Along the closed side of a linear motor's magnet slot, this part holds two steel plates 9.0 mm apart against magnets that pull them together with 730 N, centred 16.5 mm in front of its screw line. Measured from that line and from mid-length, M3 screws pass through at 0, ±30, ±60, ±90 and ±120 mm and 3 mm dowels at ±135 mm; the magnets begin 4 mm in front, a moving coil blade comes to 3.5 mm, the plates end 4 mm behind, and blocks of the same height close the slot at ±150 mm. The stage works in clean-room air, and 400 are needed a year.

Only the height matters closely, since it sets the gap that the blade runs in. I saw the bar from 10 × 6 mm bright flat in S235, drill it in a jig, and grind it to 9.0 mm in one batch with the end blocks. Nickel plating protects the ground faces.

It is 6 mm wide, centred on the screws, which leaves 0.5 mm to the blade and 1 mm to the magnets. The pull tries to tip the upper plate over the bar's front edge. Each 30 mm of length carries 73 N, so a screw sees 73 × 13.5 / 3 = 330 N, which is easy for an M3.

The bar is 299 mm long, 0.5 mm short at each end, so its length needs no fitting. The screw holes are 3.4 mm. The dowel holes are 3.2 mm, because the dowels locate the plates and only keep this bar in line.

The model, in build123d:

```python
"""Spacer bar."""

from build123d import *

CLEAR = {2: 2.4, 2.5: 2.9, 3: 3.4}
RUN = 300
BACK = -14.5
SPACER_H = 9
SPACER_W, SPACER_L = 6, RUN - 1
RAIL_PITCH = 30
RAIL_HOLES = [(0, RAIL_PITCH * (i + 0.5) - RUN / 2) for i in range(RUN // RAIL_PITCH)]
STACK_X = BACK + 4
SPACER_YS = [y + RAIL_PITCH / 2 for _, y in RAIL_HOLES[:-1]]
DOWEL_CLEAR = 3.2
DOWELS = [(STACK_X, y) for _, y in (RAIL_HOLES[0], RAIL_HOLES[-1])]

with BuildPart() as bar:
    Box(SPACER_W, SPACER_L, SPACER_H)
    with Locations(*[(0, y) for y in SPACER_YS]):
        Hole(CLEAR[3] / 2)
    with Locations(*[(0, y) for _, y in DOWELS]):
        Hole(DOWEL_CLEAR / 2)

result = bar.part
```
